A sensor mast has to stand upright on a cross beam, and this is the piece between them. Both are 31.75 mm square aluminium tubes with 2 mm walls and outer corners rounded to 2 mm. Put the datum on the beam's top face, at the mast's axis, with x along the beam.

The beam has M6 threads at x ±53 on its centreline, and is free between x −128 and 128, but for a 3.6 mm wide cable tie round it at x −74. The mast is 898 mm long and has two holes for M6 screws in its front wall, 16 and 46 mm above its lower end.

The worst push at the mast's head makes 24 N m at this joint fore and aft, or 18 N m sideways. The mast may not rattle or turn, since the sensors' directions depend on it, and it comes off for transport. Outdoors, five a year.

Fore and aft is the hard direction, because the beam is only 31.75 wide there, and its rounded corners leave 13.9 mm of flat on either side of the bolts: 24 N m over 13.9 mm pulls 1,730 N, or 865 N on each M6 bolt. That is fine for the bolts, but the flange between mast and bolt is twisted by 12 N m. At 6 mm thick it sees about 12,000/(0.29 × 31.75 × 6²) = 36 MPa, comfortable for 6061-T6. Printed plastic would creep at that.

I mill it from one block, flange 136 long and as wide as the beam. A square spigot, 27.4 across in the tube's 27.75 and 60 tall, keys the mast against turning from inside. The two M6 screws thread into it 30 mm apart and draw the mast's front wall against it, which takes out the play.

The flange's underside is milled first, and the block sits on it while the spigot is cut, so the two stay square. The spigot has a 1 mm lead-in. Tumbling and a masked powder coat finish it.

The part in build123d (millimetres):

```python
"""Mast foot. A flange on the beam with a square spigot, which keys the mast from inside."""

import math
from build123d import *

CLEAR = {2.2: 2.6, 2.9: 3.4, 3.5: 4, 4.2: 4.8, 4: 4.5, 5: 5.5, 6: 6.6}
TUBE = 31.75
TUBE_WALL = 2
SPIGOT = TUBE - 2 * TUBE_WALL - 0.35
MAST_FOOT_L, MAST_FOOT_T, MAST_BOLT_X, MAST_SPIGOT_L, MAST_SCREWS_Z, SPIGOT_R, SPIGOT_LEAD = 136, 6, 53, 60, (16, 46), 3, 1
UP = (0, 0, 1)
FORE = (0, 1, 0)
SIDES = (-1, 1)
UNDER = (Align.CENTER, Align.CENTER, Align.MAX)


def seat(x, y, z, way=UP):
    """A place whose z looks along way; screws and holes go in against it."""
    return Plane((x, y, z), x_dir=(0, 1, 0) if way[0] else (1, 0, 0), z_dir=way).location


def both(points):
    return [(side * p[0], *p[1:]) for side in SIDES for p in points]


def level(points, z, way=UP):
    return [seat(x, y, z, way) for x, y in points]


def drill(places, d, depth):
    with Locations(*places):
        Cylinder(d / 2, depth, align=UNDER, mode=Mode.SUBTRACT)


def oblong(x0, x1, y0, y1, r):
    return [(x0, y0, r), (x1, y0, r), (x1, y1, r), (x0, y1, r)]


def centred(w, h, r):
    return oblong(-w / 2, w / 2, -h / 2, h / 2, r)


def rounded(corners, inset=0.0, plane=Plane.XY):
    """The face inside corners (x, y, radius), which run anticlockwise, drawn in by inset all round."""
    stops = []
    for before, here, after in zip(corners[-1:] + corners[:-1], corners, corners[1:] + corners[:1]):
        a, b = (Vector(here[:2]) - Vector(before[:2])).normalized(), (Vector(after[:2]) - Vector(here[:2])).normalized()
        point = Vector(here[:2]) + Vector(-a.Y - b.Y, a.X + b.X) * (inset / (1 + a.dot(b)))
        turn = math.atan2(a.cross(b).Z, a.dot(b))
        radius = here[2] and max(here[2] - math.copysign(1, turn) * inset, 0.8)
        run, rise = radius * math.tan(abs(turn) / 2), radius * (1 / math.cos(turn / 2) - 1)
        stops.append([point - a * run, point + (b - a).normalized() * rise, point + b * run] if radius else [point])
    edges = []
    for here, after in zip(stops, stops[1:] + stops[:1]):
        if len(here) > 1:
            edges.append(Edge.make_three_point_arc(*here))
        edges.append(Edge.make_line(here[-1], after[0]))
    return plane.from_local_coords(Face(Wire(edges)))


def plan(corners, z, inset=0.0):
    return rounded(corners, inset, Plane.XY.offset(z))


def prism(corners, z0, z1, inset=0.0, mode=Mode.ADD):
    extrude(plan(corners, z0, inset), z1 - z0, dir=UP, mode=mode)


MAST_BOLT_POINTS = both([(MAST_BOLT_X, 0)])
SPIGOT_SEATS = [seat(0, SPIGOT / 2, MAST_FOOT_T + z, FORE) for z in MAST_SCREWS_Z]
MAST_FOOT_OUTLINE, SPIGOT_OUTLINE = centred(MAST_FOOT_L, TUBE, 4), centred(SPIGOT, SPIGOT, SPIGOT_R)

with BuildPart() as part:
    prism(MAST_FOOT_OUTLINE, 0, MAST_FOOT_T)
    prism(SPIGOT_OUTLINE, MAST_FOOT_T, MAST_FOOT_T + MAST_SPIGOT_L)
    chamfer(part.edges().group_by(Axis.Z)[-1], SPIGOT_LEAD)
    drill(level(MAST_BOLT_POINTS, MAST_FOOT_T), CLEAR[6], MAST_FOOT_T)
    drill(SPIGOT_SEATS, 6, SPIGOT)

result = part.part
```
